On the end of a picture tube's neck sits a video board, 136 by 116 mm, that needs a screen on its front side and cooling for a 3.4 W driver. Take the neck's axis as zero, seen from behind with x right and y up. The screen's front face must stand 28 mm ahead of the board. The neck, 29.1 mm across, passes through it, and a clamp is held by 2.9 mm screws at x ±17.6, y -14.8. The board is fixed by M3 screws at x 0, y ±52.5. The driver stands upright at x -28 with its flat back facing up, 44.5 above the axis; its M3 fixing hole is 17 mm ahead of the board. A focus lead comes in from below at x 0. Inside is a socket 32 mm across, with a chamber reaching 40 below the axis. We build 150,000 a year.

One sheet can both screen and cool. I make it of 5052 aluminium, 1.5 mm thick, which conducts well and bends without cracking. The shape is a U, 104 mm long and 92 across, with 12 mm flanges that lie on the board. Its outside is about 0.018 m², so at 10 W/m²K the driver's 3.4 W warms it by about 19 K.

The driver's back lies flat against the upper wall. Its screw goes into a clinch nut there, and an 8 mm hole in the lower wall lets the screwdriver in. Two more clinch nuts in the flanges take the board's screws, since threads cut in 1.5 mm sheet would be too short.

A 33 mm hole clears the neck by 2 mm all round. The focus lead enters through a 24 by 14 mm window. Ten 6 mm holes in the front face let warm air out. Everything is pierced flat and then bent, so a progressive die makes it in one pass.

CAD program (CadQuery, mm):

```python
"""Video case. It is also the cathode driver's heat sink."""

from math import cos, radians, sin
import cadquery as cq

CAN_SPAN, CAN_FLANGE, CAN_SCREW_Y = 92, 12, 52.5
CASE = (104, 28, 1.5)
NECK_HOLE, FOCUS_WINDOW, DRIVER_X, TOOL_HOLE = 33, (24, 14), 28, 8
CLAMP_LUG = 23
TO220 = {"low": 4.5, "blocks": [(10.2, 15.3, 1.3), (10.2, 8.7, 4.5), (8.4, 0.4, 8.4)], "holes": [(0, 17)], "legs": [(0.97 * k, 4.5 if k % 2 else 8.2) for k in range(-4, 5)], "leg": (0.6, 0.4), "drill": 1}
CLINCH = {3: (4.2, 6.3, 1.5), 4: (5.4, 7.9, 2)}  # self-clinching nuts: hole, outside, height
CLAMP_LUGS = [(CLAMP_LUG * sin(radians(a)), -CLAMP_LUG * cos(radians(a))) for a in (50, -50)]
CAN_SCREWS = [(0, CAN_SCREW_Y), (0, -CAN_SCREW_Y)]
DRIVER_SCREW_Z = CASE[1] - TO220["holes"][0][1]
SHEET_HOLE = 3.6

CAN_VENT, CAN_VENTS = 6, [(x, y) for x in (-34, 34) for y in range(-24, 25, 12)]


def hat(length, height, t):
    """The screen on the video board's front side: a vented U whose edges are bent out, and lie on the board."""
    wall = CAN_SPAN / 2
    edge = wall + CAN_FLANGE
    can = (
        cq.Workplane("YZ")
        .moveTo(0, 0)
        .lineTo(wall - 2 * t, 0)
        .tangentArcPoint((2 * t, 2 * t))
        .lineTo(wall, height - 2 * t)
        .tangentArcPoint((t, t))
        .lineTo(edge, height - t)
        .lineTo(edge, height)
        .lineTo(wall + t, height)
        .tangentArcPoint((-2 * t, -2 * t))
        .lineTo(wall - t, 2 * t)
        .tangentArcPoint((-t, -t))
        .lineTo(0, t)
        .close()
        .extrude(length / 2, both=True)
        .mirror("XZ", union=True)
    )
    vents = cq.Workplane("XY").pushPoints(CAN_VENTS).circle(CAN_VENT / 2).extrude(height, both=True)
    return can.cut(vents)


case = hat(*CASE)
for places, d in (([(0, 0)], NECK_HOLE), (CLAMP_LUGS, SHEET_HOLE), (CAN_SCREWS, CLINCH[3][0])):
    case = case.cut(cq.Workplane("XY").pushPoints(places).circle(d / 2).extrude(2 * CASE[1], both=True))

case = case.cut(
    cq.Workplane("XZ")
    .center(-DRIVER_X, DRIVER_SCREW_Z)
    .circle(CLINCH[3][0] / 2)
    .extrude(CAN_SPAN, both=True)
)

# ways in for the screwdriver and the focus lead
tool_hole = cq.Workplane("XZ").center(-DRIVER_X, DRIVER_SCREW_Z).circle(TOOL_HOLE / 2).extrude(CAN_SPAN)
focus_window = (
    cq.Workplane("XZ")
    .center(0, CASE[1] / 2)
    .rect(*FOCUS_WINDOW)
    .extrude(CAN_SPAN)
    .edges("|Y")
    .fillet(3)
)

result = case.cut(tool_hole).cut(focus_window)
```
